In an aluminium wrist housing, the outer rings of a pair of 15 × 35 × 11 angular bearings must be clamped against their seat, so that they can take a gear pinion's thrust of up to 4.5 kN. The bearings go in through the same 35 mm bore, which the clamping piece closes behind them; it comes in through a 36.5 mm way and has 10 mm of length between the outer bearing's face and the floor of a gear room. A locknut 25 mm across turns inside it on the pinion's shaft, everything runs in oil, and with two places in each robot the need is 4,000 a year.

Ten millimetres of length and a shaft through the middle leave room for a threaded ring. M36 × 1.5 suits both limits: it passes the 36.5 mm way, and a thread cut into the 35 mm bore still lets the bearings through. That leaves the thread only 0.5 mm deep, with about 56 mm² a turn. Over 4.5 turns, 4,500 N presses with 18 MPa, which the aluminium bears.

The nut is turned from C45, threaded and blackened. The thread is 8 mm long. Beyond it a plain nose, 34.6 mm across, enters the bore and presses on the outer ring alone. The 28 mm hole leaves 1.5 mm round the turning locknut. Four slots, 4 mm wide and 2 mm deep, take a face spanner, because no tool reaches the rim in the narrow way. The thrust reverses with the joint and could work the nut loose, so it goes in with threadlocker, on threads cleaned of oil.

The part in CadQuery (millimetres):

```python
"""Ring nut."""

import cadquery as cq

RING_NUT_M, RING_NUT_THREAD, RING_NUT_L = 36, 8, 10
RING_NUT = [
    (14, 0.3),
    (14.3, 0),
    (RING_NUT_M / 2 - 0.6, 0),
    (RING_NUT_M / 2, 0.6),
    (RING_NUT_M / 2, RING_NUT_THREAD - 0.7),
    (17.3, RING_NUT_THREAD),
    (17.3, RING_NUT_L - 0.3),
    (17, RING_NUT_L),
    (14.3, RING_NUT_L),
    (14, RING_NUT_L - 0.3),
]
RING_NUT_CUTS = cq.Workplane("XY").polarArray(16, 0, 360, 4).rect(12, 4).extrude(2)  # for a face spanner

piece = (
    cq.Workplane("XZ")
    .polyline(RING_NUT)
    .close()
    .revolve(360, (0, 0, 0), (0, 1, 0))
    .cut(RING_NUT_CUTS)
)

result = piece
```
